- Joins the right upper arm of a reception robot to its elbow, holds the elbow's servo and closes the lower end of the arm's cover.
- Datum: the shoulder's axis, and the chest's flank.
- Upper link: a flat aluminium bar 40 mm wide, 14 to 26 mm out from the flank, ending 176 mm below the axis.
- Elbow centre: 240 mm below the axis, 42 mm out. Its axis leans 23 degrees from the shoulder's, with the outer end up the arm and 18 degrees toward the front.
- Servo: case 40 × 20 mm, screw holes 48 × 10 mm, a plugged lead at the upper end.
- Elbow cap, over the servo: seated 8.5 mm outward of the elbow's centre, on four M3 screws 32 × 38 mm apart and two 6 mm pegs 48 mm apart.
- Elbow axle, under the servo: a flange 42 mm across and 2 mm thick, seated 19.7 mm inward of the elbow's centre, on four M3 screws on a 35 mm circle, 60 degrees to either side of the arm's line.
- Forearm: links 24 mm to each side of the elbow's centre; cover 39 mm in radius with a 2.5 mm wall. It bends from 0 to 100 degrees, and its slot must not admit fingers.
- Arm cover: about 77 × 62 mm, 2.5 mm wall, ending 45 mm above the elbow.
- Load: 65 N along the elbow's axis, 238 mm beyond it.
- One a year.

It has to be a bracket, a servo housing and a visible closure at once, with axes at odd angles. Sintered nylon makes that in one piece, black, with no supports in its pockets.

The upper end is a channel with 3 mm walls that takes the link between them. Four M4 holes in two rows, 26 mm apart, clamp it. The load gives 65 × (478 − 154) = 21 N m there, or 810 N a row and about 400 N a screw. That would crush nylon under small nuts, so each row has a slot for a 10 × 39 mm steel bar, which brings the pressure down to about 2 MPa.

Round the elbow the body is a flattened ball 35 mm in radius, 1.5 mm inside the rounded end of the forearm's cover. The ball alone doesn't close the whole slot. In the crook of the arm the cover runs on straight, and the slot's end lies 43 mm from the elbow's axis. With the arm straight that would leave 43 − 35 = 8 mm, and about 10 mm at the corners: a fingertip would go in, and the neck could crush it as the arm bends. So the designer of the forearm's cover is asked for a lip inside that end of the slot, round its corners and back along its sides to where the cover itself lies close. It reaches in to 1.5 mm from the ball, which makes it 6.5 mm deep in the middle and about 8.5 mm at the corners; the ball is round about the elbow's axis, so that gap stays the same at every bend. The lip keeps a finger from getting under the cover, but not from lying in the crook: at 100 degrees the neck still closes to 3 mm from the slot's end. So the controller's programmer is asked to hold the elbow to the servo's rated 1.4 N m, which presses a finger at the lip's edge, 36.5 mm from the axis, with 1.4 / 0.0365 = 38 N; at its stall of 3.4 N m that would be 93 N. The cover is still without this lip, so its slot admits a fingertip; the elbow stays unpowered until lip and torque limit are both in. A 27 mm wide neck joins the ball to the arm, and the rest is cut back for the forearm's full 100 degrees.

The servo drops into a pocket with 0.3 mm all round, and a groove 13 mm wide leads its cable out.

The part in build123d (millimetres):

```python
"""Knuckle right. The origin is where the shoulder's axis meets the chest's flank; X runs down the arm, Y to the front and Z outward."""

import math
from bisect import bisect
from functools import cache
from itertools import accumulate
from build123d import *

SHELL = 2.5
UPPER_ARM = 240
ELBOW_OUT = 42
CARRY = 23
CARRY_SKEW = 18
UPPER_ROWS = [(-46, -44, 44, 3, 70, (3, 5)), (25, -44, 44, 3, 71, (3, 5)), (90, -43, 42, 3, 71, (3, 5)), (160, -40, 39, 3, 67, (3, 4.5)), (225, -38, 37, 3, 63, (3, 4))]
UPPER_CROWN, CROWN_APEX = 42, 0.25
CUFF_UP, CUFF_RISE, CUFF_PITCH = 45, 10, 9  # the upper arm's lower edge, above the elbow
FORE_ROWS = [(-39, -39, 39, -32, 32, 2.8), (12, -39, 39, -32, 32, 2.8), (60, -37, 37, -30, 31, 2.6), (120, -31, 32, -28, 28, 2.4), (175, -25, 26, -24, 24, 2.3)]
ELBOW_R = 39
SERVO = dict(x=(-30, 10), w=20, under=28, over=10, holes=[(x, y) for x in (-34, 14) for y in (-5, 5)], hole=3.4, ear=3, flange=2.5, horn=15.5, horn_t=4.5, socket=(-30, -20), plug=(10, 4))
UPPER_T, LINK_Z, LINK_HALF, LINK_END = 12, 14, 20, 176
LINK_TOP = LINK_Z + UPPER_T
KNUCKLE_ROWS, KNUCKLE_PITCH, TONGUE_T, TONGUE_WALL, NUT_BAR = (141, 167), 26, 14, 3, (10, 39, 4)
KNUCKLE_SCREWS = [(x, s * KNUCKLE_PITCH / 2) for x in KNUCKLE_ROWS for s in (1, -1)]
CHEEK = 24
KNUCKLE_W = 27
STUB_FROM = 22.9
AXLE_FLANGE = 42
AXLE_PCD = 35
AXLE_ANGLE = 60
BALL_GAP = 1.5
CAP_SCREWS = (32, 38)
CAP_PEG_Y = 24
INSERT_M3 = (4, 5)
CLEAR = {3: 3.4, 4: 4.5, 5: 5.5, 6: 6.6, 8: 9, 10: 11}  # ISO 273, medium
ELBOW_IN_ARM = Pos(UPPER_ARM, 0, ELBOW_OUT) * Rot(0, 0, CARRY_SKEW) * Rot(0, -CARRY, 0) * Rot(0, 0, -CARRY_SKEW)
CUFF = ELBOW_IN_ARM * Pos(-CUFF_UP, 0, 0) * Rot(0, -CUFF_RISE, 0) * Rot(0, 0, -CUFF_PITCH) * Rot(0, 90, 0)  # in the arm; Z toward the elbow


def section(x, y0, y1, z0, z1, n):
    """A limb's outline across X. n: 2 an ellipse, 6 nearly square; (outer, inner) if they differ."""
    y, half, mid, edges = (y0 + y1) / 2, (y1 - y0) / 2, (z0 + z1) / 2, []
    for high, power in zip((z1 - mid, z0 - mid), n):
        turns = [k * math.pi / 400 for k in range(401)]
        rise = [abs(math.sin(t)) ** (2 / power) if 0 < k < 400 else 0 for k, t in enumerate(turns)]
        fine = [Vector(x, y + half * math.copysign(abs(math.cos(t)) ** (2 / power), math.cos(t)), mid + high * r) for t, r in zip(turns, rise)]
        run = [0, *accumulate((b - a).length for a, b in zip(fine, fine[1:]))]
        spots = [(bisect(run, s := run[-1] * k / 12) - 1, s) for k in range(1, 12)]
        points = [fine[0], *(fine[i] + (fine[i + 1] - fine[i]) * ((s - run[i]) / (run[i + 1] - run[i])) for i, s in spots), fine[-1]]
        ways = [Vector(0, 0, way * high).normalized() * (run[-1] / 12) for way in (1, -1)]
        edges.append(Edge.make_spline(points, ways, parameters=list(range(13)), scale=False))
    return Wire(edges)


def rounded(row, depth, apex):
    """Rows that close a limb's end over depth, as a dome whose tip lies at that share of its thickness."""
    x, y0, y1, z0, z1, *n = row
    y, z, out = (y0 + y1) / 2, z0 + (z1 - z0) * apex, []
    for f in (0.12, 0.2, 0.3, 0.4, 0.5, 0.6, 0.7, 0.8, 0.87, 0.93, 0.97, 0.99, 1):
        out.append((x + depth * (1 - math.sqrt(1 - f * f)), y + (y0 - y) * f, y + (y1 - y) * f, z + (z0 - z) * f, z + (z1 - z) * f, *n))
    return out


def even(rows, count=26):
    """Rows at even steps, on curves through the given ones that never overshoot them."""
    steps = [math.hypot(b[0] - a[0], max(abs(v - u) for u, v in zip(a[1:5], b[1:5]))) for a, b in zip(rows, rows[1:])]
    rates = [[(v - u) / h for u, v in zip(a, b)] for a, b, h in zip(rows, rows[1:], steps)]
    slopes = [rates[0], *([2 * p * q / (p + q) if p * q > 0 else 0 for p, q in zip(a, b)] for a, b in zip(rates, rates[1:])), rates[-1]]
    out = []
    for i in range(count):
        s, k = i * sum(steps) / (count - 1), 0
        while k < len(steps) - 1 and s > steps[k]:
            s, k = s - steps[k], k + 1
        t, h = s / steps[k], steps[k]
        out.append([(1 + 2 * t) * (1 - t) ** 2 * a + t * (1 - t) ** 2 * h * p + t * t * (3 - 2 * t) * b + t * t * (t - 1) * h * q
                    for a, b, p, q in zip(rows[k], rows[k + 1], slopes[k], slopes[k + 1])])
    return out


def limb(rows, wall=0.0, start=0, end=0, apex=0.5):
    """A smooth body along X through rows, its ends domed over start and end, or open. With wall: the room inside it."""
    rows = [(x, y0 + wall, y1 - wall, z0 + wall, z1 - wall, *(n if isinstance(n, tuple) else (n, n))) for x, y0, y1, z0, z1, n in rows]
    for way, depth in ((1, start), (-1, end)):
        first, *rest = rows[::way]
        first = (first[0] + way * (wall if depth else -bool(wall)), *first[1:])
        rows = ((rounded(first, way * (depth - wall), apex) if depth else [first]) + rest)[::way]
    return Solid.make_loft([section(*r[:5], r[5:]) for r in even(rows)])


def peg(d, length, at, along=(0, 0, 1)):
    """A cylinder from a point along a direction."""
    return Solid.make_cylinder(d / 2, length, Plane(at, z_dir=along))


def block(x0, x1, y0, y1, z0, z1):
    return Solid.make_box(x1 - x0, y1 - y0, z1 - z0, Plane((x0, y0, z0)))


@cache
def upper_arm_body(wall=0.0):
    return limb(UPPER_ROWS, wall, start=UPPER_CROWN, apex=CROWN_APEX)


def ring(d, count, start=0):
    """Places on a circle."""
    return [(d / 2 * math.cos(a), d / 2 * math.sin(a)) for k in range(count) for a in [math.radians(start + 360 * k / count)]]


def corners(size, at=(0, 0)):
    return [(at[0] + i * size[0] / 2, at[1] + j * size[1] / 2) for j in (-1, 1) for i in (-1, 1)]


def mirrored(part, about=Plane.XZ):
    with BuildPart() as p:
        add(part)
        mirror(about=about, mode=Mode.REPLACE)
    return p.part


def servo_window(servo, play, side=0.3):
    (a, b), w = servo["x"], servo["w"]
    with BuildSketch() as s:
        with Locations(((a + b) / 2, 0)):
            Rectangle(b - a + 2 * play, w + 2 * side)
    return s.sketch


def insert_hole(at, along):
    return peg(INSERT_M3[0], INSERT_M3[1] + 2, at, along)


def servo_seat(depth):
    """The pocket of a standard servo and its four pilot holes, under the flange."""
    with BuildPart() as p:
        with BuildSketch():
            add(servo_window(SERVO, 0.3))
        extrude(amount=-depth)
        with BuildSketch():
            with Locations(SERVO["holes"]):
                Circle(1.15)
        extrude(amount=-9)
    return p.part


ELBOW_SEAT = CHEEK - SERVO["horn"]
ELBOW_FLOOR = ELBOW_SEAT - SERVO["under"] - 0.2
ELBOW_MOST = 100
AXLE_SCREWS = ring(AXLE_PCD, 2, AXLE_ANGLE) + ring(AXLE_PCD, 2, -AXLE_ANGLE)
CAP_PEGS = [(0, s * CAP_PEG_Y) for s in (1, -1)]


def elbow_ball(z0, z1):
    """A slice of the flattened ball that lies close under the rounded end of the forearm's shell, and under the lip that its slot is to get."""
    inside = SHELL + BALL_GAP
    with BuildPart() as p:
        with BuildSketch(Plane.XZ):
            Ellipse(ELBOW_R - inside, FORE_ROWS[0][4] - inside)
            with Locations((0, z0)):
                Rectangle(ELBOW_R, z1 - z0, align=(Align.MAX, Align.MIN), mode=Mode.INTERSECT)
        revolve(axis=Axis.Z)
    return p.part


@cache
def make_knuckle_left():
    """Closes the upper arm's shell, and holds the elbow servo between the cap and the axle that carry the forearm."""
    with BuildPart() as sweep_:
        with BuildSketch():
            SlotCenterPoint((60, 0), (0, 0), 2 * ELBOW_R + 4)
        extrude(amount=34.5, both=True)
        fillet(sweep_.edges().filter_by(Plane.XY), 27)
    with BuildPart() as neck:
        with BuildSketch(Plane.XY.offset(ELBOW_SEAT)) as s:
            Polygon((-CUFF_UP - 6, -KNUCKLE_W / 2), (18, -KNUCKLE_W / 2), (18, KNUCKLE_W / 2), (-CUFF_UP - 6, KNUCKLE_W / 2), align=None)
            fillet(s.vertices().group_by(Axis.X)[-1], 5)
        extrude(amount=-ELBOW_SEAT - STUB_FROM + 0.5)
        add(elbow_ball(ELBOW_FLOOR - 1.5, ELBOW_SEAT))
        add(peg(AXLE_FLANGE + 0.3, 5, (0, 0, ELBOW_FLOOR), (0, 0, -1)), mode=Mode.SUBTRACT)
        add([insert_hole((x, y, ELBOW_FLOOR), (0, 0, 1)) for x, y in AXLE_SCREWS], mode=Mode.SUBTRACT)
        add([insert_hole((x, y, ELBOW_SEAT), (0, 0, -1)) for x, y in corners(CAP_SCREWS)], mode=Mode.SUBTRACT)
        add([peg(6.4, 5, (x, y, ELBOW_SEAT), (0, 0, -1)) for x, y in CAP_PEGS], mode=Mode.SUBTRACT)
    with BuildPart() as mouth:  # room for the shell's edge
        add(upper_arm_body(-6))
        split(bisect_by=Plane(CUFF).offset(0.6), keep=Keep.BOTTOM)
        add(upper_arm_body(SHELL + 0.25), mode=Mode.SUBTRACT)
    tip, half, floor = KNUCKLE_ROWS[0] - 8, LINK_HALF + 0.2, LINK_TOP + TONGUE_T
    with BuildPart() as tongue:  # a channel, whose walls take the upper link between them
        add(block(tip, UPPER_ARM - CUFF_UP, -half - TONGUE_WALL, half + TONGUE_WALL, LINK_TOP - 7, floor + NUT_BAR[2] + TONGUE_WALL))
        add(block(tip, LINK_END + 0.3, -half, half, LINK_Z, LINK_TOP), mode=Mode.SUBTRACT)
        split(bisect_by=Plane(CUFF), keep=Keep.BOTTOM)
    with BuildPart() as p:
        add(upper_arm_body(SHELL + 0.4))
        split(bisect_by=Plane(CUFF).offset(-9))
        split(bisect_by=Plane(CUFF).offset(13), keep=Keep.BOTTOM)
        add(ELBOW_IN_ARM * Rot(0, 0, -ELBOW_MOST) * sweep_.part, mode=Mode.SUBTRACT)
        add(ELBOW_IN_ARM * neck.part)
        split(bisect_by=Plane.XY.offset(SHELL + 4))  # clear of the chest's flank
        add(mouth.part, mode=Mode.SUBTRACT)
        add(tongue.part)
        add(ELBOW_IN_ARM * Pos(0, 0, ELBOW_SEAT) * servo_seat(ELBOW_SEAT - ELBOW_FLOOR), mode=Mode.SUBTRACT)
        add(ELBOW_IN_ARM * block(-38, 0, -10.5, 10.5, ELBOW_SEAT, 60), mode=Mode.SUBTRACT)
        end, z = SERVO["socket"][0], ELBOW_SEAT + SERVO["socket"][1]
        add(ELBOW_IN_ARM * block(end - 30, end, -6.5, 6.5, -ELBOW_R, z + 4), mode=Mode.SUBTRACT)  # the groove for the servo's lead and plug
        wide, long, high = (size + 0.4 for size in NUT_BAR)
        add([block(x - wide / 2, x + wide / 2, -long / 2, half + TONGUE_WALL, floor, floor + high) for x in KNUCKLE_ROWS], mode=Mode.SUBTRACT)
        add([peg(CLEAR[4], TONGUE_T + high + TONGUE_WALL, (x, y, LINK_TOP)) for x, y in KNUCKLE_SCREWS], mode=Mode.SUBTRACT)
    return p.part


@cache
def make_knuckle_right():
    return mirrored(make_knuckle_left())


result = make_knuckle_right()
```
